A pipe camera's housing tilts between two arms, and the arms roll as one with a hollow spindle. This part is those arms, with the tilt drive inside. Datum: roll axis at the rear face; y forward, x across, mm.

- Spindle flange: 50 across, 3 thick, four M3 screws on a 41 circle. Wires come through its middle.
- Tilt axis at y 76. Camera housing 46 wide, sweeping a radius of 47.6 through 135 degrees each way.
- Bearings 10 x 19 x 5, one a side, outer faces at x ±32.5; 10 mm journals, each with a turning O-ring.
- Motor 16 x 36 with a 3 mm shaft, and a gear train up to 25 across and 4.1 thick.
- Wiring board 26 x 26.
- Home switch 4 x 9, in the left arm at y 57, its tip at x -25 behind a closed wall; it faces a magnet in the camera housing.
- Outline within the 88 diameter of the housing behind.
- 520 N across the tilt axis in a knock.
- Tight at 10 m of water; all inside reachable for repair.
- Yearly need: 150.

Gears, bearings and seals have to line up across both arms, so the fork is milled from one piece of 6061. Two bolted arms would add joints to seal and align.

The motor is longer than an arm is thick, so it lies across the root, 17 mm from the rear face. Gears carry its motion along the right arm, with two idlers on 3 mm pins at y 33.25 and 53.75. The left arm takes the board and the wires.

Each arm runs from x 24 to 37, which leaves 1 mm beside the camera housing. A pocket 4.5 deep and 26.6 wide opens outwards, so everything is reached under a flat cover on a 1.5 mm O-ring. The journals' O-rings turn in 10.2 bores with 30 degree lead-ins.

The root ends 48 from the tilt axis. That clears the 47.6 sweep by only 0.4, the price of a short head. In a knock of 520 N x 73 mm, at the worst roll angle, the most loaded M3 screw takes about 520 N, or 103 MPa.

The model, in FreeCAD:

```python
"""Fork. Here the rear face lies at y 57, so each y is 57 more than in the brief."""

import math
import FreeCAD as App
import Part
from FreeCAD import Vector

X = Vector(1, 0, 0)
Y = Vector(0, 1, 0)
CLEAR = {1.6: 1.8, 2: 2.4, 2.5: 2.9, 3: 3.4, 4: 4.5, 5: 5.5, 6: 6.6, 8: 9}
CORD, FINE_CORD, FINEST_CORD = 2, 1.5, 1  # O-ring sections
GROOVE = {CORD: (2.6, 1.55), FINE_CORD: (2, 1.15), FINEST_CORD: (1.4, 0.75)}  # width and depth for each section
MICRO_D = 16
MICRO_PILOT = 6
MICRO_BOLT_R = 6
SPINDLE_FLANGE = (50, 3)
SPINDLE_BOLT_R = 20.5
FORK_FROM = 57
FORK_ROOT = 85
FORK_D = 86
TILT_Y = 133
ARM_IN = 24
ARM_OUT = 37
ARM_R = 21
ARM_FLOOR = 32.5
ARM_ROOM_R = 13.3
TILT_M = 0.5
TILT_TEETH = (24, 41, 48)
TILT_MOTOR_X = 29
TILT_PIN = 3
TILT_IDLERS = [TILT_Y - TILT_M * (TILT_TEETH[2] + k * TILT_TEETH[1]) / 2 for k in (1, 3)]
TILT_MOTOR_Y = TILT_IDLERS[1] - TILT_M * (TILT_TEETH[0] + TILT_TEETH[1]) / 2
TILT_BEARING, TILT_SEAL_BORE, TILT_SEAL_LEAD, TILT_HOME_R = (10, 19, 5), 10.2, 0.8, 19  # 6800; the seal's bore has a 30 degree lead-in
FORK_BOARD = 26
FORK_BOARD_Y = 97.5
FORK_BOARD_FLOOR = 30
FORK_BOARD_HOLES = [(0, -9.5), (0, 9.5)]
FORK_COVER_SCREWS = [(y, s * 18.2) for y in (64, 98, TILT_Y) for s in (-1, 1)] + [(TILT_Y + 18.2, 0)]


def polar(r, angle, centre=(0, 0)):
    return centre[0] + r * math.cos(math.radians(angle)), centre[1] + r * math.sin(math.radians(angle))


def square(r, turn=45):
    """Four places on a bolt circle."""
    return [polar(r, turn + 90 * k) for k in range(4)]


def profile(x, *points):
    """A flat outline of (y, z) points across x. A third number rounds that corner."""
    places = [Vector(x, p[0], p[1]) for p in points]
    corners = []
    for i, p in enumerate(places):
        if len(points[i]) > 2:
            r = points[i][2]
            a = (places[i - 1] - p).normalize()
            b = (places[(i + 1) % len(places)] - p).normalize()
            half = a.getAngle(b) / 2
            reach = r / math.tan(half)
            middle = p + (a + b).normalize() * (r / math.sin(half) - r)
            corners.append((p + a * reach, middle, p + b * reach))
        else:
            corners.append((p, None, p))
    edges = []
    for i, (start, middle, end) in enumerate(corners):
        edges.append(Part.LineSegment(corners[i - 1][2], start).toShape())
        if middle is not None:
            edges.append(Part.Arc(start, middle, end).toShape())
    return Part.Face(Part.Wire(edges))


def holes(points, way, d, depth, lead=0, counterbore=None):
    """Holes that enter at the points and run along way; a tapped hole is drawn at its major diameter."""
    drills = []
    for point in points:
        p = Vector(*point)
        drills.append(Part.makeCylinder(d / 2, depth, p, way))
        if lead:
            drills.append(Part.makeCone(d / 2 + lead, d / 2, lead, p, way))
        if counterbore:
            drills.append(Part.makeCylinder(counterbore[0] / 2, counterbore[1], p, way))
    return drills


def slot(s, length, width, depth):
    """A recess with round ends, sunk into the outer side of arm s."""
    x, r = s * ARM_OUT, width / 2
    y0, y1 = ARM_ROOM_Y - length / 2, ARM_ROOM_Y + length / 2
    a, b = Vector(x, y0 + r, -r), Vector(x, y1 - r, -r)
    c, d = Vector(x, y1 - r, r), Vector(x, y0 + r, r)
    outline = Part.Wire([
        Part.LineSegment(a, b).toShape(),
        Part.Arc(b, Vector(x, y1, 0), c).toShape(),
        Part.LineSegment(c, d).toShape(),
        Part.Arc(d, Vector(x, y0, 0), a).toShape(),
    ])
    return Part.Face(outline).extrude(X * (-s * depth))


SPINDLE_SEAL = 31
ARM_ROOM_FROM = TILT_MOTOR_Y - ARM_ROOM_R + 1.7
ARM_ROOM_L, ARM_ROOM_Y = TILT_Y + ARM_ROOM_R - ARM_ROOM_FROM, (TILT_Y + ARM_ROOM_R + ARM_ROOM_FROM) / 2
ARM_SEAL = (ARM_ROOM_L + 4, 2 * ARM_ROOM_R + 4)

r, floor = FORK_D / 2, FORK_FROM + SPINDLE_FLANGE[1]
wide, deep = GROOVE[FINE_CORD]

# the root slopes down to the arms; its slopes start outside the round, which trims them
fork = profile(
    -ARM_OUT,
    (FORK_FROM, -r - 11),
    (FORK_ROOT - 22.5, -r - 11),
    (FORK_ROOT, -ARM_R, 6.5),
    (TILT_Y + ARM_R, -ARM_R, ARM_R - 0.01),
    (TILT_Y + ARM_R, ARM_R, ARM_R - 0.01),
    (FORK_ROOT, ARM_R, 6.5),
    (FORK_ROOT - 22.5, r + 11),
    (FORK_FROM, r + 11),
).extrude(X * (2 * ARM_OUT))
fork = fork.common(Part.makeCylinder(r, 2 * TILT_Y, Vector(0, FORK_FROM, 0), Y))

cuts = [Part.makeBox(2 * ARM_IN, TILT_Y + r - FORK_ROOT, 2 * r, Vector(-ARM_IN, FORK_ROOT, -r))]
cuts += holes([(0, FORK_FROM, 0)], Y, SPINDLE_FLANGE[0] + 0.1, SPINDLE_FLANGE[1])
cuts += holes([(0, floor, 0)], Y, 26, 9)
seal_outer = Part.makeCylinder((SPINDLE_SEAL + wide) / 2, deep, Vector(0, floor, 0), Y)
seal_inner = Part.makeCylinder((SPINDLE_SEAL - wide) / 2, deep, Vector(0, floor, 0), Y)
cuts.append(seal_outer.cut(seal_inner))
cuts += holes([(x, floor, z) for x, z in square(SPINDLE_BOLT_R)], Y, 3, 9)

for s in (-1, 1):
    inward = X * -s
    cuts.append(slot(s, ARM_ROOM_L, 2 * ARM_ROOM_R, ARM_OUT - ARM_FLOOR))
    seal_outer = slot(s, ARM_SEAL[0] + wide, ARM_SEAL[1] + wide, deep)
    seal_inner = slot(s, ARM_SEAL[0] - wide, ARM_SEAL[1] - wide, deep)
    cuts.append(seal_outer.cut(seal_inner))
    cuts += holes([(s * ARM_FLOOR, TILT_Y, 0)], inward, TILT_BEARING[1], TILT_BEARING[2], 0.3)
    cuts += holes([(s * ARM_FLOOR, TILT_Y, 0)], inward, TILT_BEARING[1] - 4, TILT_BEARING[2] + 0.4)
    cuts += holes([(s * ARM_FLOOR, TILT_Y, 0)], inward, TILT_SEAL_BORE, ARM_FLOOR - ARM_IN)
    cuts.append(Part.makeCone(
        TILT_SEAL_BORE / 2 + TILT_SEAL_LEAD * math.tan(math.radians(30)),
        TILT_SEAL_BORE / 2,
        TILT_SEAL_LEAD,
        Vector(s * (ARM_FLOOR - TILT_BEARING[2] - 0.4), TILT_Y, 0),
        inward,
    ))
    cuts += holes([(s * ARM_OUT, y, z) for y, z in FORK_COVER_SCREWS], inward, 2, 6)

cuts += holes([(-ARM_FLOOR, TILT_MOTOR_Y, 0)], X, MICRO_D + 0.5, ARM_FLOOR + TILT_MOTOR_X)
cuts += holes([(ARM_FLOOR, TILT_MOTOR_Y, 0)], -X, MICRO_PILOT + 0.1, 4)
cuts += holes([(ARM_FLOOR, TILT_MOTOR_Y, s * MICRO_BOLT_R) for s in (-1, 1)], -X, CLEAR[1.6], 4, counterbore=(3.3, 1.7))
cuts += holes([(ARM_FLOOR, y, 0) for y in TILT_IDLERS], -X, TILT_PIN - 0.02, 6.5)

# room for the fork board
y0, y1 = FORK_BOARD_Y - (FORK_BOARD + 1) / 2, FORK_BOARD_Y + (FORK_BOARD + 1) / 2
board_room = profile(
    -ARM_FLOOR,
    (y0, -ARM_ROOM_R, 2.2),
    (y1, -ARM_ROOM_R, 2.2),
    (y1, ARM_ROOM_R, 2.2),
    (y0, ARM_ROOM_R, 2.2),
)
cuts.append(board_room.extrude(X * (ARM_FLOOR - FORK_BOARD_FLOOR)))
cuts += holes([(-FORK_BOARD_FLOOR, FORK_BOARD_Y + y, z) for y, z in FORK_BOARD_HOLES], X, 2, 4.7)
cuts += holes([(-ARM_FLOOR, TILT_Y - TILT_HOME_R, 0)], X, 4.1, ARM_FLOOR - ARM_IN - 1)  # home switch, behind a wall

for tool in cuts:
    fork = fork.cut(tool)

result = fork.removeSplitter()
Part.show(result)
```
